Closing a robot finger takes up to 4 N m at its knuckle, and the finger must stay closed when the power fails. A bronze worm wheel sits there: module 0.8, 28 right-hand teeth, 16 mm from the worm's axis. Distances run along that axis from the wheel's middle, positive toward the drive end. Ball bearings of 4 mm bore lie from 12 to 16 mm and from −7.5 to −11.5 mm; behind the second, a 0.5 mm shim and a 4 mm thrust bearing end at −16 mm. A gear with a flatted 3.1 mm bore, at 17.3 to 20.3 mm, brings 0.3 N m at about 650 rpm. The trough round the thread is 13 mm wide. Grease lubricated; 300 a year.

Holding without power asks for a small lead angle. A single-start thread of module 0.8 on a 9.6 mm pitch diameter has 4.8° and holds at rest by static friction; the margin is small and has to be tested. It also fits the 16 mm spacing: (9.6 + 22.4) / 2.

The wheel pushes along the axis with 4,000 / 11.2 = 357 N. A 5.4 mm collar passes this through the inner bearing ring and the shim to the thrust bearing.

Thread and journals have to run true to each other, so it is turned and threaded from one bar of 42CrMo4. Hardening, ground journals and polished flanks keep wear and friction low against bronze. The thread is 11 mm long and 11.2 mm across, so it clears the trough. The journals are 4.006 mm, a light press for the bearings. The drive end is 3 mm with a milled flat: 16 × 300 / (π × 3³) = 57 MPa in torsion, before the flat's weakening.

The model, in build123d:

```python
"""Finger worm. Runs between two ball bearings; a thrust bearing on its tail takes the grip."""

import math
from types import SimpleNamespace
from build123d import *

BEARINGS = {"6803": (17, 26, 5), "6805": (25, 37, 7), "6801": (12, 21, 5), "688": (8, 16, 5), "684": (4, 9, 4)}  # bore, outside, width
MINIATURE_SEAT = 0.006
SHAFT_FLAT = 0.4  # from the axis to the flat of the drive end, in diameters
KNUCKLE_X = 50
CHEEK_R = 12
HAND_SHAFT = 3
HAND_SHAFT_L = 4.5
FINGER_WORM = SimpleNamespace(module=0.8, teeth=28, d=9.6, length=11, width=6, apart=16, throat=0.7)
THRUST_W, THRUST_SHIM = 4, 0.5  # thrust ball bearing F4-9M
WORM_BACK = KNUCKLE_X - 7.5
WORM_COLLAR = 5.4
GEAR_CASE_X = KNUCKLE_X + CHEEK_R
CUT = Mode.SUBTRACT


def turned(*section, mode=Mode.ADD):
    """Revolves about z the closed section of corners (diameter, z) or (diameter, z, chamfer)."""
    spots, points = [Vector(c[0] / 2, c[1]) for c in section], []
    for k, (corner, spot) in enumerate(zip(section, spots)):
        beside = (spots[k - 1], spots[(k + 1) % len(spots)])
        points += [spot + (other - spot).normalized() * corner[2] for other in beside] if len(corner) > 2 else [spot]
    with BuildSketch(Plane.XZ) as half:
        Polygon(*[(p.X, p.Y) for p in points], align=None)
    revolve(half.sketch, Axis.Z, mode=mode)


def flatted(d, start, end, mode=Mode.ADD):
    """The worm's drive end: round, with a flat toward +x."""
    with BuildSketch(Plane.XY.offset(start)) as plan:
        Circle(d / 2)
        with Locations((d * SHAFT_FLAT + d / 2, 0)):
            Rectangle(d, d, mode=CUT)
    extrude(plan.sketch, end - start, mode=mode)


def worm(w):
    """Single start, right hand, along z; a groove faces +x at z = 0."""
    lead, tip_r, root_r, slope = math.pi * w.module, w.d / 2 + w.module, w.d / 2 - 1.25 * w.module, math.tan(math.radians(20))
    half = lambda r: lead / 4 + (r - w.d / 2) * slope
    turns, over = math.ceil(w.length / 2 / lead) + 1, tip_r + 0.2 * w.module
    with BuildPart() as groove:
        with BuildLine():
            Helix(lead, lead, w.d / 2)
        with BuildSketch(Plane.XZ):
            Polygon((root_r, -half(root_r)), (over, -half(over)), (over, half(over)), (root_r, half(root_r)), align=None)
        sweep(is_frenet=True)
    with BuildPart() as screw:
        Cylinder(tip_r, w.length, rotation=(0, 0, 45))
        for turn in range(-turns, turns):
            with Locations((0, 0, turn * lead)):
                add(groove.part, mode=CUT)
    return screw.part


blank, (journal, _, width) = worm(FINGER_WORM), BEARINGS["684"]
back, front, seat = WORM_BACK - KNUCKLE_X, GEAR_CASE_X - KNUCKLE_X, journal + MINIATURE_SEAT
tail = back - width - THRUST_SHIM - THRUST_W
with BuildPart() as screw:
    add(blank)
    turned((0, tail), (seat, tail, 0.3), (seat, back), (WORM_COLLAR, back), (WORM_COLLAR, front), (seat, front), (seat, front + width, 0.2), (0, front + width))
    flatted(HAND_SHAFT, front + width, front + width + HAND_SHAFT_L)

result = screw.part
```
